- What it does: takes charging current from a sprung pin in the dock and passes it to a wire inside the robot's bin.
- Datum: the top edge of the bin's rear wall.
- Wall: plastic, 1.7 mm thick at the edge and 1.85 mm at 6.5 mm below it, curved outward at 173 mm radius. The edge has a recess 16.2 mm wide and 0.55 mm deep. A screwed plate covers it.
- Pin: 8 mm with a domed tip, pressing from behind with about 1.5 N, 3 mm below the edge. Docking error is 3 mm to either side and 1 mm in height.
- The wire is soldered on inside the wall.
- 24 V, 1.25 A; a damp mop works nearby.
- Quantity: 120,000 a year.

The contact needs a bare face outside, a solder face inside and a path between them that doesn't pierce the wall. A channel hung over the wall's edge gives all three in one piece.

I stamp it from 0.5 mm brass strip, which bends and solders well, and plate it with nickel against damp. The strip lies in the 0.55 mm recess, so that the cover plate closes over it and holds it down. For that the wall's edge needs chamfers.

The gap is 2.2 mm. Across 16 mm the curved wall bows by 8² / (2 × 173) = 0.2 mm. With its 1.85 mm thickness it takes up 2.05 mm, so the legs slide on.

The bends are rounded to 0.5 mm inside, and a square edge would stop them short. There the wall takes up 1.7 + 0.2 = 1.9 mm, which leaves 0.15 mm on each side at best. Its corners would meet the bends with the strip still 0.5 - √(0.5² - 0.35²) = 0.14 mm above the recess's floor, so the strip would stand 0.14 + 0.5 - 0.55 = 0.09 mm above the edge and the cover plate couldn't close. I therefore ask the bin's designer for a 0.5 mm chamfer on both corners of the wall's edge, along the recess. It clears the bends even where the pin presses the leg against the wall. The strip then rests on the 1.7 - 2 × 0.5 = 0.7 mm of flat that is left, with its top 0.55 - 0.5 = 0.05 mm below the edge, and the cover plate closes.

The face is 16 mm wide, so a pin that is 3 mm off still has 5 mm to spare. Both legs are 6.5 mm long. The outer bends have 1 mm radii, so the flat starts 2 mm above the pin's centre. The lower corners are rounded to 2.5 mm.

The part in build123d (millimetres):

```python
"""Charge contact. A channel over the bin's rear wall; its outer face lies on y = 0."""

from build123d import *

DRAFT = 1.0
CONTACT_W = 16
CONTACT_CORNER = 2.5
CONTACT, STRIP = (2.2, 6.5), 0.5  # gap and leg, thickness


def rect(x0, x1, y0, y1, r=0):
    with BuildSketch(mode=Mode.PRIVATE) as sketch:
        with Locations(((x0 + x1) / 2, (y0 + y1) / 2)):
            Rectangle(abs(x1 - x0), abs(y1 - y0))
        if r:
            fillet(sketch.vertices(), r)
    return sketch.sketch


def centred(width, height, at=(0, 0), r=0):
    return rect(at[0] - width / 2, at[0] + width / 2, at[1] - height / 2, at[1] + height / 2, r)


def poly(*points):
    """A polygon; a point's third number is the radius of that corner."""
    turn = sum(a[0] * b[1] - b[0] * a[1] for a, b in zip(points, points[1:] + points[:1]))
    with BuildSketch(mode=Mode.PRIVATE) as sketch:
        Polygon(*[p[:2] for p in (points if turn > 0 else points[::-1])], align=None)
        for x, y, r in (p for p in points if len(p) == 3):
            fillet(sketch.vertices().sort_by_distance((x, y, 0))[0], r)
    return sketch.sketch


def prism(outline, a, b, draft=DRAFT, along="z"):
    """The outline extruded from level a to level b, narrowing toward b. It is drawn in (x, y) along z, (y, z) along x, and (x, z) along y."""
    plane, sign = {"x": (Plane.YZ, 1), "y": (Plane.XZ, -1), "z": (Plane.XY, 1)}[along]
    start, way = plane.offset(sign * a), plane.z_dir * sign * (b - a)
    solids = [Solid.extrude(face, way) for face in (start * outline).faces()]
    if draft:
        walls = lambda solid: [f for f in solid.faces() if abs(f.normal_at().dot(way.normalized())) < 0.5]
        solids = [s.draft(walls(s), Plane(start.origin, z_dir=way), draft) for s in solids]
    return Part(Compound(solids).wrapped)


def pad(*sizes):
    add(prism(*sizes))


def keep(*sizes):
    add(prism(*sizes), mode=Mode.INTERSECT)


with BuildPart() as contact:
    (gap, leg), wide = CONTACT, CONTACT[0] + 2 * STRIP
    outer = poly((0, -leg), (0, 0, 2 * STRIP), (-wide, 0, 2 * STRIP), (-wide, -leg), (-gap - STRIP, -leg), (-gap - STRIP, -STRIP, STRIP), (-STRIP, -STRIP, STRIP), (-STRIP, -leg))
    pad(outer, -CONTACT_W / 2, CONTACT_W / 2, 0, "x")
    keep(centred(CONTACT_W, 2 * leg, r=CONTACT_CORNER), -5, 1, 0, "y")

result = contact.part
```
